This part holds a lamp's hinge together and sets its friction. Take the bearing face under its head as datum, with depths measured inward.

- 0 to 0.5 mm: a hardened shim, 12 mm outside, 6 mm bore. Disc springs lie under it.
- 3.1 to 6.6 mm: the fixed half of the hinge, with a 6.1 mm hole.
- 6.6 to 7.6 mm: a friction washer.
- From 7.6 mm: the moving half, tapped M6x1 right through. The mouth of the tapped hole is at 17.7 mm. A set screw 4 mm long goes in from there, jams against this part's tip and must not stand out.

The head sits in a 14.25 mm counterbore. The hinge is a 22 mm ball whose centre is at 7.14 mm, and the head should complete it. The tension is 800 N. Once the set screw is loosened, the user can readjust it with a common screwdriver. Yearly need: 3,000.

The set screw decides the length. At 13.5 mm, shank and set screw together take 17.5 mm of the 17.7 mm available, and 5.9 mm of thread engages in the moving half. The tension of 800 N on an M6 stress area of 20 mm² is 40 MPa, so free-cutting steel is strong enough and turns quickly.

The M6 thread covers the last 7.5 mm. The 6 mm above it stay plain, through the shim, the springs and most of the fixed half.

The head is 13.6 mm across, about 0.3 mm clear of the counterbore all round, and its crown has the ball's 11 mm radius. A saw cuts the slot, 1.6 mm wide and 2 mm deep at the middle. It runs out through the crown above the head's rim, which stays whole.

The part in CadQuery (millimetres):

```python
"""Pivot screw. Its slotted head continues the ball."""

from math import sqrt
import cadquery as cq

CHAMFER = 0.7
KNUCKLE_R = 11
PIVOT_D = 6
PIVOT_L = 13.5
SCREW_HEAD_D, SLOT_W, SLOT_DEPTH = 13.6, 1.6, 2
COUNTERBORE_X = 4
PIVOT_DISC = (14, 7.2, 0.8, 0.08)  # DIN 2093: outside, bore, thickness, rise (0.3 when free)
PIVOT_DISCS = 3                    # in series, 0.66 from free, they press with 800 N: 2.3 N m of friction, against 1.3 of weight at most
PIVOT_DISC_H = PIVOT_DISC[2] + PIVOT_DISC[3]
SHIM = (12, 6, 0.5)                # DIN 988, hard and greased: the springs rub on it, and spare the screw's head
SHIM_X = COUNTERBORE_X + PIVOT_DISCS * PIVOT_DISC_H
SCREW_X = SHIM_X + SHIM[2]

crown = KNUCKLE_R - SCREW_X
rim = (SCREW_HEAD_D / 2, sqrt(KNUCKLE_R ** 2 - SCREW_HEAD_D ** 2 / 4) - SCREW_X)
midway = (SCREW_HEAD_D / 4, sqrt(KNUCKLE_R ** 2 - SCREW_HEAD_D ** 2 / 16) - SCREW_X)

screw = (
    cq.Workplane("XZ")
    .moveTo(0, crown)
    .threePointArc(midway, rim)
    .lineTo(SCREW_HEAD_D / 2, 0)
    .lineTo(PIVOT_D / 2, 0)
    .lineTo(PIVOT_D / 2, CHAMFER - PIVOT_L)
    .lineTo(PIVOT_D / 2 - CHAMFER, -PIVOT_L)
    .lineTo(0, -PIVOT_L)
    .close()
    .revolve(360, (0, 0, 0), (0, 1, 0))
)
slot = (
    cq.Workplane("XY", origin=(0, 0, crown - SLOT_DEPTH))
    .box(SLOT_W, 2 * SCREW_HEAD_D, 2 * SLOT_DEPTH, centered=(True, True, False))
)

result = screw.cut(slot)
```
